Because a moulded battery container tapers, its upright plate stack would be loose in it. This part fills the space between an end plate and the container's wide wall, and is pushed in from above after the stack.

Heights are from the floor ribs on which it stands. The end plate is flat, 171 mm wide and reaches 465 mm. The gap to the wall is 3.1 mm at the ribs and grows evenly to 7.6 mm at 519 mm. The side walls are 183.6 mm apart at the bottom. At 519 mm the top edge must carry ledges of two light side pieces, which reach 6 mm inwards from x = ±91.1 mm. A welded strap beside it may rise to 509 mm. It sits in acid gel. The yearly quantity is 60,000.

The gap is a tall wedge, and a solid wedge would be 7.3 mm thick at one end and 2.8 mm at the other, which cools unevenly. Instead a 2 mm sheet lies flat against the plate, and seven upright ribs at 28 mm pitch fill the rest. The ribs follow the wall's 0.5° slope, standing about 5.3 mm off the sheet at the top and 0.8 mm at the foot.

This leaves 0.3 mm of play at the wall, so the part slides in over its whole length. Polypropylene withstands the acid and is injection moulded, with the tool parted at the flat face and 1° of draft on the ribs.

The sheet is 182 mm wide and backs the whole end plate. Its 519 mm height puts the top edge under the side pieces' ledges, 10 mm above the highest position of the strap.

The model, in CadQuery:

```python
"""Packing shim. It stands on the floor ribs and backs the whole of an end plate.

z = 0 is its top edge, 519 mm above the floor ribs; the flat face is y = 0.
"""

from math import radians, tan
import cadquery as cq

DEPTH = 145
LID_TOP = 646
CASE_DRAFT = 0.5
LID_H = 21
DRAFT = 1
WALL = 5.8
TONGUE_H = 15
REST_TOP = 20
POSITIVES = 6
GROWTH = 10
BAR_H = 12
TUBE_D = 8.8
TUBE_L = 450
FOOT_T = 3
NEG_T = 3.6
SEP_W = 182
SEP_ABOVE = 12
SEP_T = 3.2
SHIM_T, SHIM_PLAY, SHIM_RIB, SHIM_PITCH = 2, 0.3, 1.5, 28
STRAP_T = 10
COMB_ROOM = 12  # over the separators, for the steel comb that backs and cools the welds
SEAM_Z = LID_TOP - LID_H
TUBE_TOP = REST_TOP + FOOT_T + TUBE_L
PLATE_TOP = TUBE_TOP + BAR_H
STRAP_Z = PLATE_TOP + SEP_ABOVE + COMB_ROOM
STRAP_TOP = STRAP_Z + STRAP_T
SHIM_Z = STRAP_TOP + 2 * GROWTH
SHIM_H = SHIM_Z - REST_TOP
PLATE_PITCH = NEG_T + TUBE_D + 2 * SEP_T
STACK = POSITIVES * PLATE_PITCH + NEG_T
width = SEP_W
height = SHIM_H
top = SHIM_Z
gap = (DEPTH - STACK) / 2

thickness = gap - WALL - SHIM_PLAY - (SEAM_Z + TONGUE_H - top) * tan(radians(CASE_DRAFT))
plate = (
    cq.Workplane("XZ", origin=(0, 0, -height / 2))
    .rect(width, height)
    .extrude(SHIM_T, taper=DRAFT)
)
ribs = (
    cq.Workplane("XZ", origin=(0, 0, -height / 2))
    .rarray(SHIM_PITCH, 1, int(width / SHIM_PITCH) + 1, 1)
    .rect(SHIM_RIB, height - 2 * SHIM_T)
    .extrude(gap, taper=DRAFT)
)
# the ribs end SHIM_PLAY short of the container's drafted wall
beyond_wall = (
    cq.Workplane("YZ")
    .polyline([
        (-thickness, 0),
        (-thickness + height * tan(radians(CASE_DRAFT)), -height),
        (-2 * gap, -height),
        (-2 * gap, 0),
    ])
    .close()
    .extrude(width, both=True)
)
shim = plate.union(ribs).cut(beyond_wall)

result = shim
```
